The front half of a robot figure's chest is a painted 3 mm ABS shell that carries a touch screen, and no fastener may show on its outside. This part ties the shell's left side to the steel frame behind it: a vertical steel ear, 6 mm thick with a 5.5 mm hole, faces the shell's doubly curved inside, which lies about 45 mm ahead of the ear's front face on the hole's axis. A driver reaches the ear only from behind, the shell must come off again for service, and a guest may push on the chest with 80 N; 200 are needed a year.

Nothing may show outside, so the lug is bonded to the shell and screwed from the frame's side. Its foot is a 30 mm square, 3 mm thick, that follows the curved wall with 0.2 mm left for adhesive. That gives nearly 900 mm² of bond.

From the foot a round boss, 14 mm across, runs back toward the ear. A push of 80 N presses it with only 0.6 MPa.

The boss ends in a 4.8 mm hole for a melted-in M4 insert, because the screw will be undone in service and would wear a thread in nylon. The hole is 10 mm deep for a 7 mm insert, so displaced plastic has somewhere to go.

The insert is 5 mm across and faces the ear's 5.5 mm hole, so against the bare ear only its knurl would keep the tightened screw from drawing it out of the boss. The boss therefore ends 0.8 mm short of the ear, for an M4 washer (9 x 4.3 x 0.8) between the two, on which the insert bears. The washer is glued to the boss, or it would drop into the robot whenever the shell comes off. It leaves the boss 45 mm² to bear on, where the push of 80 N comes to 1.8 MPa, still little for nylon.

A foot with a free-form face, 200 times a year, does not repay a mould. It is sintered from PA12 powder and stays unpainted inside the chest.

The part in CadQuery (millimetres):

```python
"""Left chest lug, in the robot's frame: z is up from the floor, -y forward, +x to the robot's left.
The ear's front face lies at y = -56, and the axis of its hole at x = 68, z = 1085."""

import math
import cadquery as cq

BED = 0.2
INSERT_HOLE = 4.8  # for M4 heat-set inserts that are 5 across the knurl
SKIRT_ROWS = [(241, 14), (265, 52), (273, 85), (275, 120), (274, 165), (267, 232), (256, 303), (238, 392), (221, 457), (205, 520), (186, 583), (165, 645), (139, 722), (111, 790), (93, 830), (85, 856)]  # radius, height
WAIST_R = SKIRT_ROWS[-1][0]
WALL = 3
TORSO_R = WAIST_R + 0.45 + WALL
TORSO_ROWS = [
    *[((TORSO_R, z), (TORSO_R, z), (TORSO_R, z), 2, 2) for z in (836, 856, 876, 896)],
    ((91, 930), (86, 930), (85.5, 930), 2.1, 2.1),
    ((100, 970), (89, 970), (87, 970), 2.2, 2.3),
    ((111, 1010), (101, 1010), (93.5, 1008), 2.3, 2.6),
    ((122, 1050), (112, 1050), (97, 1045), 2.5, 2.6),
    ((136, 1095), (112, 1087), (97, 1082), 2.5, 2.6),
    ((156, 1135), (99, 1119), (95, 1116), 2.3, 2.4),
    ((167, 1168), (81, 1149), (86, 1144), 2, 2),
    ((152, 1188), (67, 1174), (72, 1170), 1.8, 1.8),
    ((108, 1199), (59, 1193), (61, 1192), 1.9, 1.9),
    ((68, 1207), (54, 1207), (54, 1207), 2, 2),
    ((46, 1218), (46, 1218), (46, 1218), 2, 2),
]
CHEST_LUG_X = 68
CHEST_LUG_Z = 1085
CHEST_LUG_D = 14
CHEST_LUG_FOOT = 30
PAD_T = 6
WASHER_T = 0.8  # an M4 washer, glued to the boss, backs the insert at the ear's wider hole
UPRIGHT = 20
UPRIGHT_FRONT = -40
FRAME_FRONT = UPRIGHT_FRONT - UPRIGHT / 2


def loop(points):
    return cq.Wire.assembleEdges([cq.Edge.makeSpline(points, periodic=True, parameters=list(range(len(points) + 1)))])


def torso_ring(row, count=40):
    """One row of the torso: a full oval that rises toward the shoulders."""
    (width, side_z), front, back, front_power, back_power = row
    points = []
    for k in range(count):
        across, along = math.sin(2 * math.pi * k / count), math.cos(2 * math.pi * k / count)
        (depth, z), power = (back, back_power) if along > 0 else (front, front_power)
        full = (abs(across) ** power + abs(along) ** power) ** (-1 / power)
        points.append(cq.Vector(width * full * across, depth * full * along, z + (side_z - z) * across**2))
    return loop(points)


def bust(inset, count=48, rings=32):
    """The torso as a solid, less an inset; it runs on past waist, neck and armholes."""
    body = cq.Solid.makeLoft([torso_ring(row) for row in TORSO_ROWS])
    skin = max(body.Faces(), key=lambda f: f.Area())
    u0, u1, v0, v1 = skin._uvBounds()
    rows = []
    for j in range(rings + 1):
        row = []
        for k in range(count):
            normal, point = skin.normalAt(u0 + (u1 - u0) * k / count, v0 + (v1 - v0) * j / rings)
            row.append(point - normal * inset)
        rows.append(row)
    for j in (0, -1):
        top = max(p.z for p in rows[j])
        rows[j] = [cq.Vector(p.x, p.y, top) for p in rows[j]]
    return cq.Solid.makeLoft([loop(row) for row in rows])


def make_left_chest_lug():
    """Its foot is bonded inside the chest; a screw from behind draws its end to the frame."""
    seat = cq.Workplane("XZ", origin=(CHEST_LUG_X, FRAME_FRONT - PAD_T - WASHER_T, CHEST_LUG_Z))
    boss = seat.circle(CHEST_LUG_D / 2).extrude(60)
    insert_hole = seat.circle(INSERT_HOLE / 2).extrude(10)
    return (
        seat.rect(CHEST_LUG_FOOT, CHEST_LUG_FOOT)
        .extrude(60)
        .edges("|Y")
        .fillet(5)
        .cut(bust(WALL + BED + WALL))
        .union(boss)
        .intersect(bust(WALL + BED))
        .cut(insert_hole)
    )


result = make_left_chest_lug()
```
